A locking gas spring holds our steering column at its tilt setting. This part carries the spring's head on the column's tube, which is 25 mm in diameter and of weldable steel.

The head's bolt must sit 52 mm off the tube's axis and 166 mm from the column's pivot, square to the tube. The bolt is M8. It clamps a steel sleeve, 12 mm outside and 22 mm long, on which the 21.6 mm wide head turns. The head is round about the bolt, with a radius of 9.5 mm. From the bolt, the spring runs back toward the pivot and away from the tube, at 27° to 43° to the axis over its stroke.

The spring locks at up to 1100 N when pushed and 3000 N when pulled. It lives outdoors in mud. We build 20,000 columns a year.

The bolt has to clamp the sleeve from both sides, so the part is a U with two ears 22 mm apart inside. It is blanked and bent from 3 mm mild steel, which welds to the tube and suits the volume.

The pull is the harder load. If all 3000 N acted along the tube, the ears would bend with 3000 × (52 − 8) = 132 N m at their feet. There the two ears are 28 mm long, which gives about 168 MPa. Mild steel yields at about 235 MPa, so they hold.

The ears stand astride the tube's crown, and the U's back is cut to the tube's curve, so there is an edge to weld on three sides. The back faces the pivot, where the spring passes over it. It stops 15 mm below the bolt's height to keep clear of the head. About 6 mm of metal surrounds each 8.2 mm hole, and the ears' corners are rounded to 10 mm.

The part in FreeCAD (millimetres):

```python
"""Spring bracket. x runs along the tube's axis, away from the column's pivot, and starts at the U's back, 135 mm from the pivot; z points from the axis toward the bolt."""

import FreeCAD as App
import Part
from FreeCAD import Vector

TUBE_D = 25
SHEET, BEND_R = 3, 3
BRACKET_W = 28
BOLT_AT = (31, 52)
BOLT_HOLE = 8.2
EAR = [(0, 10, 0), (8, 10, 0), (8, 7.3, 0), (36, 7.3, 3), (42.5, 62, 10), (22, 62, 10), (16, 37, 6), (0, 37, 0)]


def edge_at(shape, point):
    """The edge whose middle is nearest to the point."""
    return min(shape.Edges, key=lambda e: e.CenterOfMass.distanceToPoint(point))


def rounded_block(x, width, depth, height, radius):
    """A block from x on, with the upright edges of its back rounded."""
    block = Part.makeBox(depth, width, height, Vector(x, -width / 2, 0))
    edges = [edge_at(block, Vector(x, y, height / 2)) for y in (-width / 2, width / 2)]
    return block.makeFillet(radius, edges)


def channel(width, depth, height):
    """A U bent from sheet, with its back on the YZ plane."""
    outer = rounded_block(0, width, depth, height, BEND_R + SHEET)
    inner = rounded_block(SHEET, width - 2 * SHEET, depth, height, BEND_R)
    return outer.cut(inner)


# side profile, with its corners rounded
points = [Vector(x, -BRACKET_W, z) for x, z, radius in EAR]
profile = Part.Face(Part.makePolygon(points + points[:1]))
ear = profile.extrude(Vector(0, 2 * BRACKET_W, 0))
for x, z, radius in EAR:
    if radius:
        ear = ear.makeFillet(radius, [edge_at(ear, Vector(x, 0, z))])

bolt = Part.makeCylinder(
    BOLT_HOLE / 2, 2 * BRACKET_W, Vector(BOLT_AT[0], -BRACKET_W, BOLT_AT[1]), Vector(0, 1, 0)
)
tube = Part.makeCylinder(TUBE_D / 2 + 0.1, 2 * SHEET, Vector(-SHEET, 0, 0), Vector(1, 0, 0))

result = channel(BRACKET_W, 45, 70).common(ear)
result = result.cut(bolt)
result = result.cut(tube)  # saddle on the tube
Part.show(result)
```
